- Covers a hidden infrared lamp on each cheek of an inspection robot. It should look like a dark lens and pass 850 nm light.
- Datum: centre of the seat's floor, axis square to the cheek, mm.
- Seat: round and flat-bottomed, 2.4 deep, sunk in a pad 22 in diameter on a printed nylon shell.
- Lamp: 3 in diameter, with a 60° beam. It points 46° away from the port's axis, so that it looks ahead, and its tip ends 0.85 short of the datum along its own axis.
- The port may stand at most 1 out from the cheek.
- Dust and an occasional knock; indoors.
- Needed: 100 a year.

Black acrylic that passes infrared hides the lamp and still lets its light out. At 100 a year the port is turned from rod and then polished, because tool marks would scatter the beam.

It is 19 mm across, which with 0.2 mm of room leaves 1.3 mm of the pad round it. The light crosses near the middle, so the width is for looks. The body is 2 mm thick, so its rim lies 0.4 mm below the cheek and is protected from knocks. A shallow dome, 0.8 mm high on a 15 mm circle, gives the look of a lens and stands only 0.4 mm out. The rim has a 0.4 mm chamfer against chipping.

The back is flat for gluing. The beam's outer edge meets it at up to 76°, where much of the light is reflected, so the lit field has to be tested.

The model, in CadQuery:

```python
"""Cheek port. A dark lens that lets the infrared lamp through."""

import math

import cadquery as cq

PORT_D = 19
PORT_T = 2
PORT_DOME = 0.8
PORT_DOME_R = PORT_D / 2 - 2
PORT_SPHERE = (PORT_DOME_R**2 + PORT_DOME**2) / (2 * PORT_DOME)

mid_x = PORT_DOME_R / 2
mid_z = PORT_T + PORT_DOME - PORT_SPHERE + math.sqrt(PORT_SPHERE**2 - mid_x**2)

port = (
    cq.Workplane("XZ")
    .moveTo(0, 0)
    .lineTo(PORT_D / 2, 0)
    .lineTo(PORT_D / 2, PORT_T - 0.4)
    .lineTo(PORT_D / 2 - 0.4, PORT_T)
    .lineTo(PORT_DOME_R, PORT_T)
    .threePointArc((mid_x, mid_z), (0, PORT_T + PORT_DOME))
    .close()
    .revolve(360, (0, 0, 0), (0, 1, 0))
)

result = port
```
